Four pivots of a levelling linkage in a lifting arm need a pin. At each, a link's eye swings between two aluminium cheeks.

Measured from the middle of the pivot, along its axis:
- Two sealed ball bearings with a 20 mm bore sit in the eye, centred at ±11.8 mm.
- Steel seats in the cheeks carry the pin, with a bore of 20.03 mm. The cheeks' outer faces are at ±32 mm and vary a little with plate thickness.
- The most heavily loaded pivot carries 8.3 kN across the pin, shared by both bearings.
- The pin must go in and come out from the side with hand tools, and may not wander.
- 160 a year, used indoors.

Each side carries 4.15 kN from a bearing at 11.8 mm to the middle of a cheek at 27 mm. That is 63 Nm, or 80 MPa in a 20 mm pin, so strength is not the difficulty. Fit and wear are, and that leads to 42CrMo4, turned, ground and oiled.

The diameter is 19.98 mm. The pin slides through the bearings with 0.02 mm of play and through the seats with 0.05 mm, and needs no press.

A circlip at each end keeps it in place and comes off with pliers. The grooves start at ±32.2 mm, where 0.2 mm on each side takes up the plates' thickness. They are 1.3 mm wide and 19 mm in diameter. The pin ends at ±36 mm, which leaves 2.5 mm of metal outside each groove, with a 1 mm chamfer for entry.

The model, in FreeCAD:

```python
"""Short pin."""

import FreeCAD as App
import Part
from FreeCAD import Vector

SIDES = (-1, 1)
LEAD_IN = 0.5
LINK_W = 40
PIVOT_PLAY = 0.2  # on each side of an eye and under each circlip, for the thickness of plate
PIN_D, PIN_FIT, PIN_GROOVE_D, PIN_GROOVE, PIN_END = 20, 0.02, 19, 1.3, 4  # groove for DIN 471
CHEEK_T, CHEEK_GAP = 10, 2
CHEEK_IN = LINK_W / 2 + CHEEK_GAP
CHEEK_OUT = CHEEK_IN + CHEEK_T


def ring(d, bore, height, base, direction):
    outer = Part.makeCylinder(d / 2, height, base, direction)
    return outer.cut(Part.makeCylinder(bore / 2, height, base, direction))


grip = CHEEK_OUT

pin = Part.makeCylinder((PIN_D - PIN_FIT) / 2, 2 * (grip + PIN_END), Vector(0, 0, -(grip + PIN_END)))
pin = pin.makeChamfer(2 * LEAD_IN, [e for e in pin.Edges if isinstance(e.Curve, Part.Circle)])
for s in SIDES:
    pin = pin.cut(ring(PIN_D + 2, PIN_GROOVE_D, PIN_GROOVE, Vector(0, 0, s * (grip + PIVOT_PLAY)), Vector(0, 0, s)))

result = pin
Part.show(result)
```
